- Job: mix gas with air and spread a 2.0 kW flame in a ring. It lies loose on its burner cup and lifts off for washing.
- Datum: the cup's rim, on the burner's axis.
- Cup: rim 44 mm outside, 38 inside, with notches 3.6 wide and 2.5 deep at 0, 120 and 240 degrees.
- Jet: tip 22.5 below the rim, bore 1.01 mm, natural gas at 20 mbar, blowing upwards. All primary air must come from above the hob, whose surface is 2 below the rim.
- Cap: loose steel disc, 75 mm across and 2 thick. Its edge hangs 2 mm down, about 68 mm across inside.
- Pans stand 24 above the rim.
- Spark wire: at 210 degrees, near side 38 from the axis; it needs a 3 to 5 mm gap and a flame in front of it.
- Yearly need: 120,000.

Thirty fine slots and a venturi in one piece suggest die casting, here in aluminium A380. So every slot opens upwards, along the die's pull, and the cap closes it.

The slots are 1.6 mm wide at the foot, about 2 at the top, and 4.5 high: some 248 mm² in all, or 8 W/mm² at 2 kW. One of them faces the spark wire. The crown's 67 mm diameter leaves a 4.5 mm gap to that wire and fits inside the cap's edge.

Three ribs, 2.8 mm wide, rest in the cup's notches and hold the disc 2.5 mm above the rim. That leaves about 277 mm² for air at the rim's inner edge, over twice the 12 mm throat's 113 mm². The ribs' inner parts reach 5 mm down inside the rim and centre the crown.

The venturi hangs 15 mm below the rim and widens upwards. The crown's top is 11 mm above the rim, so the cap's top stays 11 mm below the pan.

The part in CadQuery (millimetres):

```python
"""Medium crown."""

from math import radians, tan
import cadquery as cq

CUP_D = 44
AIR_GAP, VENTURI_L, CROWN_KEY, CROWN_RIB = 2.5, 15, 2.5, 2.8
RIB_ANGLES = {"Large": (0, 105, 255), "Medium": (0, 120, 240), "Small": (0, 135, 225)}  # a crown seats only in a cup of its own size
CROWN_H, PORT_W, CAP_LIP = 11, 1.6, 4
SIZES = {"Large": (100, 42, 4.5, 14), "Medium": (75, 30, 4.5, 12), "Small": (55, 18, 3, 8)}  # cap diameter, flame ports, their height, throat
SPARK_ANGLE = 210


def tapered(length, width, depth):
    """A bar hanging from z = 0 that narrows downward by 3 degrees a side."""
    return cq.Workplane("XY").rect(length, width).extrude(depth, taper=3).rotate((0, 0, 0), (1, 0, 0), 180)


def make_crown(size):
    """Three ribs key it in the cup's rim at z = 0 and let the primary air in; one port faces the electrode."""
    cap_d, ports, port_h, throat = SIZES[size]
    r, v, floor = cap_d / 2 - CAP_LIP, throat / 2, AIR_GAP + 2
    crown = (
        cq.Workplane("XZ")
        .polyline([(v + 2.4, -VENTURI_L), (v + 3.6, AIR_GAP), (r, AIR_GAP), (r - 0.4, CROWN_H), (r - 3.4, CROWN_H),
                   (r - 4, floor), (v + 1.6, floor), (v, -VENTURI_L)])
        .close()
        .revolve(360, (0, 0, 0), (0, 1, 0))
    )
    crown = (
        crown.edges("%CIRCLE")
        .filter(lambda e: 0 < e.Center().z <= floor + 0.1 and e.radius() < r - 1)
        .fillet(1)
    )

    # pad for the gate
    pad = cq.Workplane("XY").box(2, 7, AIR_GAP, centered=(False, True, False)).translate((r - 2, 0, AIR_GAP))
    crown = crown.union(pad)

    for reach, low in ((CUP_D / 2, -CROWN_KEY), (CUP_D / 2 - 3.3, -CROWN_KEY - 2.5)):
        rib = tapered(reach - v - 2, CROWN_RIB, AIR_GAP - low).translate(((reach + v + 2) / 2, 0, AIR_GAP))
        for a in RIB_ANGLES[size]:
            crown = crown.union(rib.rotate((0, 0, 0), (0, 0, 1), a))

    flare = 2 * port_h * tan(radians(3))
    port = tapered(6 + flare, PORT_W + flare, port_h).translate((r - 2, 0, CROWN_H))
    for i in range(ports):
        crown = crown.cut(port.rotate((0, 0, 0), (0, 0, 1), SPARK_ANGLE + i * 360 / ports))
    return crown


result = make_crown("Medium")
```
